A quadcopter's small upper deck carries a light sensor and a video radio, about 50 g together. Near its front it needs a support on each of two lengthwise frame tubes. Measure from the tube's axis.

- The tube is horizontal, 25 mm outside, with a 1 mm wall that must not be dented.
- The deck's flat underside lies 27 mm above the axis.
- A vertical M3 screw inside a 6 mm sleeve runs through deck, support and tube. Tightening it presses the support onto the tube, until the sleeve, cut 0.3 mm short, meets both the deck and the frame's lower plate and takes the rest of the pull.
- The deck's edge comes within 8.4 mm of the screw, and the support should not show beyond it.
- The rotors shake the frame at about 78 Hz in hover.
- Salt air. 100 a year.

The load is slight, so what matters is how the post sits on a thin tube. A flat foot would touch along one line and dent it. I give the post a saddle of 12.5 mm radius, which spreads the screw's pull over the tube and also stops the post from turning.

The post is a plain 16 mm cylinder, 0.4 mm inside the nearest edge of the deck. It stands 14.5 mm above the tube's crown and ends flat under the deck. A 6.4 mm bore passes the sleeve with 0.2 mm all round.

PA12, printed in powder, forms the saddle without a second set-up, does not corrode, and is softer than the anodised tube it presses on.

The model, in FreeCAD:

```python
"""Deck post."""

import FreeCAD as App
import Part
from FreeCAD import Vector

PLATE_T, PLATE_GAP = 2, 30
BELLY_Z = 102  # underside of the lower plates
FLOOR_Z = BELLY_Z + PLATE_T
AXIS_Z = FLOOR_Z + PLATE_GAP / 2  # axis of the frame tubes
TUBE_D = 25
DECK_Z = 146
POST_D = 16
SLEEVE_HOLE = 6.4
height = DECK_Z - AXIS_Z

post = Part.makeCylinder(POST_D / 2, height - 9, Vector(0, 0, 9))
tube = Part.makeCylinder(TUBE_D / 2, 2 * POST_D, Vector(0, -POST_D, 0), Vector(0, 1, 0))
hole = Part.makeCylinder(SLEEVE_HOLE / 2, height + 2, Vector(0, 0, -1))

result = post.cut(tube).cut(hole)
Part.show(result)
```
